Where a track's drive shaft leaves a small robot's hull, this piece supports it and closes the slot that it was lowered through. Two a year. Distances are outward from the hull's flat side.

- Shaft: 7.9 mm thick. The gearbox inside sets its position, which may vary by 0.2 mm.
- Bush to be held: 10 mm body, 3 mm long, with a flange 12 mm across and 0.8 mm thick.
- Slot: 9 mm wide, from the shaft up to the wall's top edge 32.5 mm above; wall 2.5 mm thick.
- Hull bosses for 2.9 mm tapping screws at 17 mm radius: one straight below the shaft, two 30° above level.
- The sprocket's face turns at 9 mm. The track's edge passes at 6 mm, outside 23 mm radius.
- Load on the bush: 100 N across the shaft if the track jams.

The shaft already has its place from the gearbox, so this housing must follow it and not force it. The screw holes are 3.4 mm for 2.9 mm screws, which lets the piece shift 0.25 mm each way. It centres itself on the shaft before the screws are tightened.

The disc is 50 mm across and 4.5 mm thick, 1.5 mm clear of the track's edge. In the middle an 18 mm boss rises to 7.5 mm. With the bush's flange that makes 8.3 mm, so the sprocket has 0.7 mm of room. The bush sits as far out as it can, where it best resists the track's pull. Its seat is 3.5 mm deep and reamed; below it the hole is 9 mm, clear of the shaft.

A tongue 8.2 mm wide and 2.5 mm deep fills the slot up to the wall's edge, with 0.4 mm on each side.

Printed ABS suits two a year. It is printed boss up, with support beside the tongue.

The part in OpenSCAD (millimetres):

```openscad
// Final drive housing. X points up, along the tongue that fills the shaft's slot in the hull.
// It finds its place on the shaft before its screws are tightened.

$fn = 96;
eps = 0.01;

clear_3 = 3.4;  // clearance hole

function polar(radius, angle) = [radius * cos(angle), radius * sin(angle)];

// A box from and to the given coordinates.
module slab(xs, ys, zs) {
    translate([xs[0], ys[0], zs[0]])
        cube([xs[1] - xs[0], ys[1] - ys[0], zs[1] - zs[0]]);
}

// Chamfers the mouth of a hole. Z points out of the hole.
module lead_in(diameter, size = 0.3) {
    translate([0, 0, -size - 0.1])
        cylinder(r1 = diameter / 2 - 0.1, r2 = diameter / 2 + size + eps, h = size + 0.1 + eps);
}

wall = 2.5;
brow = [-155, 77];
sprocket = [-152, 44.5];
housing_r = 25;
housing_t = 4.5;
housing_boss = 7.5;
shaft_slot = 9;
housing_chamfer = 1.5;
housing_screws = [for (angle = [30, 150, 270]) polar(17, angle)];  // y, x
large_bush = [8, 10];
bush_l = 3;

module housing() {
    difference() {
        union() {
            rotate_extrude()
                polygon([
                    [0, 0],
                    [housing_r, 0],
                    [housing_r, housing_t - housing_chamfer],
                    [housing_r - housing_chamfer, housing_t],
                    [0, housing_t]
                ]);
            cylinder(r = 9, h = housing_boss);
            slab([6, brow[1] - sprocket[1]], [0.4 - shaft_slot / 2, shaft_slot / 2 - 0.4], [-wall, 0]);
        }
        translate([0, 0, -eps])
            cylinder(d = shaft_slot, h = housing_boss + 2 * eps);
        translate([0, 0, housing_boss - bush_l - 0.5])
            cylinder(d = large_bush[1], h = bush_l + 0.5 + eps);
        translate([0, 0, housing_boss])
            lead_in(large_bush[1]);
        for (screw = housing_screws)
            translate([screw[1], screw[0], -eps])
                cylinder(d = clear_3, h = housing_t + 2 * eps);
    }
}

housing();
```
